Each of these shafts turns ten plastic wheels of a panel conveyor at up to 100 rev/min, in damp, slightly acid air. Measured from the outer face of the idle side plate, the 12 mm bore bearings lie at 0 to 8 and 872 to 880 mm, the wheels between 64 and 816, and a sprocket from 881 to 909 with its set screw at 886. A 10 mm wide clamp collar sits outside the idle bearing. The wheels' bores, 11.75 mm across, have a flat 5 mm from the axis, and they are pushed on from the sprocket's end. A guard leaves room to 916. A jam can put 10 N m on the shaft; 720 are needed a year.

Corrosion and quantity point to stock that needs little work: centreless-ground 304 bar, bought at 12 mm to suit the bearings, cut to 919 and chamfered. At 720 a year, turning the whole length would be wasted effort.

The shaft runs from 10 mm outside the idle plate, for the collar, to the sprocket's outer face at 909.

One milled flat, 5 mm from the axis, drives the wheels and takes the sprocket's set screw. It runs out through the driven end, because the wheels come on from there. At the other end it stops 15 mm inside the plate's outer face, so collar and idle bearing sit on full round bar.

A 10 N m jam gives about 40 N/mm² of shear where the flat is cut. The 1 mm end chamfers lead wheels and bearings on.

The model, in CadQuery:

```python
"""Line shaft. Its flat drives the wheels and takes the sprocket's set screw.

z runs from the shaft's idle end, which lies 10 mm outside the outer face of the idle side plate (the cheek).
"""

import cadquery as cq

LINE_WIDTH, CHEEK = 860, 10
SHAFT_D = 12
SHAFT_FLAT = 5
OUTSIDE = LINE_WIDTH / 2 + CHEEK
SHAFT_END, FLAT_FROM = 10, 25  # past the idle cheek; from that end to the flat
SHAFT_LEAD = 1
SHAFT_LENGTH = SHAFT_END + 2 * OUTSIDE + 29

shaft = (
    cq.Workplane("XY")
    .circle(SHAFT_D / 2)
    .extrude(SHAFT_LENGTH)
    .edges("%CIRCLE")
    .chamfer(SHAFT_LEAD)
)

flat = cq.Workplane("XY", origin=(SHAFT_FLAT, 0, FLAT_FROM)).box(
    SHAFT_D - SHAFT_FLAT, 2 * SHAFT_D, SHAFT_LENGTH - FLAT_FROM, centered=(False, True, False)
)

result = shaft.cut(flat)
```
